The right door leaf of a delivery robot stands on a post that passes a curved slot in the bay's shelf. When the door opens, the slot lies bare behind the post. This part closes it and catches drips.

- Datum: the leaf's pivot axis, at the top of its lower arm. Angles run from straight ahead toward the robot's right, with the door shut.
- The arm swings 55 degrees outward and carries this part. It has two 3.9 mm holes at radius 178.5, at 55 and 61 degrees.
- Post: radius 188 to 200, from 52 to 64 degrees.
- Slot, fixed: radius 185 to 203, from 51 to 120 degrees. The shelf's underside is 22.9 up.
- The shell's inside is about 208 from the pivot straight ahead.
- The left door has a mirrored part; the robot's middle is 20 left of the pivot.
- Load: its own weight and spilt drink. 300 a year.

With the door open, the bare slot runs from 51 to 107 degrees. Turned back by the 55 degree swing, the cover must reach from −4 to 52 degrees on the shut door. I make it from −5 to 51.4. The front end wall takes 0.7 degrees, so the hollow starts at −4.3, 1 mm beyond the slot's end. From −4.5 the hollow would start only at −3.8, and a drip off the slot's front end would land on the wall's rim. 4 mm are left to the mirrored part at the robot's middle.

At the other end the trough stops 2 mm short of the post, as clearance for fitting the leaf. The end wall takes 2 mm more, and a drip could stay on a flat rim there. So this rim slopes down into the hollow, from 0.5 mm below the side walls' rim. A drip could still pass through the 2 mm by the post. I close them with a piece of soft closed-cell EPDM foam, 4 by 4 and 18 long, as long as the slot is wide. It is pushed in level with the side walls' rim once the leaf is screwed on, before the shell goes on. Post and trough ride on the same arm, so nothing rubs it. When the leaf has been off, a new piece goes in.

It is a trough, 8 high with 2 mm walls and floor, so it keeps drips. It spans radius 172 to 206, which overlaps the slot by 13 mm inside and 3 outside, where the shell is close. Its rim runs 1 mm under the shelf.

A solid foot, radius 172 to 185, stands on the arm beside the post, 3 mm clear of it. Two 2.8 mm holes from below take 3.5 mm self-tapping screws.

Curved trough and foot in one piece would need a mould. At 300 a year I print it in nylon powder.

CAD program (OpenSCAD, mm):

```openscad
// Right shutter, drawn in its place in the robot: the origin is on the floor at the robot's middle, the front is -y, the robot's right is -x, and z is up.
// The leaf's pivot axis stands at x = -20, y = -55, and the top of its lower arm is at z = 571.1.

$fn = 96;

REACH = 420;
PLATE_T = 4;
SPACER_L = 45;
DRIVE_Z = 549;
SHELF_Z = DRIVE_Z + SPACER_L + PLATE_T;
PIVOT_X = 20;
PIVOT_Y = -55;
PIVOT_H = 16;
BEARING_FLANGE = [18, 1.1];
ARM_T = 5;
LOWER_ARM_Z = DRIVE_Z + PIVOT_H + BEARING_FLANGE[1];
SHUTTER = [172, 206, -5, 51.4];  // inner radius, outer radius, first angle, last angle
SHUTTER_FOOT = [172, 185, 50, 64];
SHUTTER_SCREWS = [[178.5, 55], [178.5, 61]];  // radius, angle
SHUTTER_H = 8;
SHUTTER_WALL = 2;
SHUTTER_GAP = 1;
SHUTTER_LIP = 0.5;  // the lip by the post lies this far below the side walls' rim
LEAF_BLOCK_H = 14;

ARC_STEP = 0.2;  // degrees per facet of the large arcs
eps = 1;

// A point about a door's pivot; angle 0 is straight ahead, and grows outward.
function polar(radius, angle) = radius * [sin(angle), -cos(angle)];

function arc(radius, first, last) =
    let (n = round((last - first) / ARC_STEP))
    [for (i = [0 : n]) polar(radius, first + (last - first) * i / n)];

// A part of a ring about a door's pivot, between two radii and two angles.
module track(inner, outer, first, last) {
    near = arc(inner, first, last);
    far = arc(outer, first, last);
    polygon(concat(far, [for (i = [len(near) - 1 : -1 : 0]) near[i]]));
}

// A trough that follows the leaf's post close under the bay shelf, and shuts the slot behind it as the door opens.
module left_shutter() {
    inner = SHUTTER[0];
    outer = SHUTTER[1];
    first = SHUTTER[2];
    last = SHUTTER[3];
    arm = LOWER_ARM_Z + ARM_T;
    top = SHELF_Z - PLATE_T - SHUTTER_GAP;
    end = SHUTTER_WALL / inner * 180 / PI;

    // The end wall by the post: its rim slopes down into the hollow. The foam between wall and post is not drawn
    section = [
        [-SHUTTER_WALL, -SHUTTER_H],
        [5, -SHUTTER_H],
        [5, 5 - SHUTTER_LIP],
        [-SHUTTER_WALL, -SHUTTER_WALL - SHUTTER_LIP]
    ];

    translate([PIVOT_X, PIVOT_Y, 0])
    difference() {
        union() {
            difference() {
                translate([0, 0, top - SHUTTER_H])
                    linear_extrude(SHUTTER_H)
                        track(inner, outer, first, last);
                difference() {
                    translate([0, 0, top - SHUTTER_H + SHUTTER_WALL])
                        linear_extrude(SHUTTER_H - SHUTTER_WALL + eps)
                            track(inner + SHUTTER_WALL, outer - SHUTTER_WALL, first + end, last + end);
                    translate([0, 0, top])
                        rotate([0, 0, last])
                            rotate([90, 0, 0])
                                linear_extrude(REACH)
                                    polygon(section);
                }
            }
            translate([0, 0, arm])
                linear_extrude(top - arm)
                    track(SHUTTER_FOOT[0], SHUTTER_FOOT[1], SHUTTER_FOOT[2], SHUTTER_FOOT[3]);
        }
        for (p = SHUTTER_SCREWS)
            translate(concat(polar(p[0], p[1]), [arm - eps]))
                cylinder(d = 2.8, h = LEAF_BLOCK_H + eps);
    }
}

mirror([1, 0, 0]) left_shutter();
```
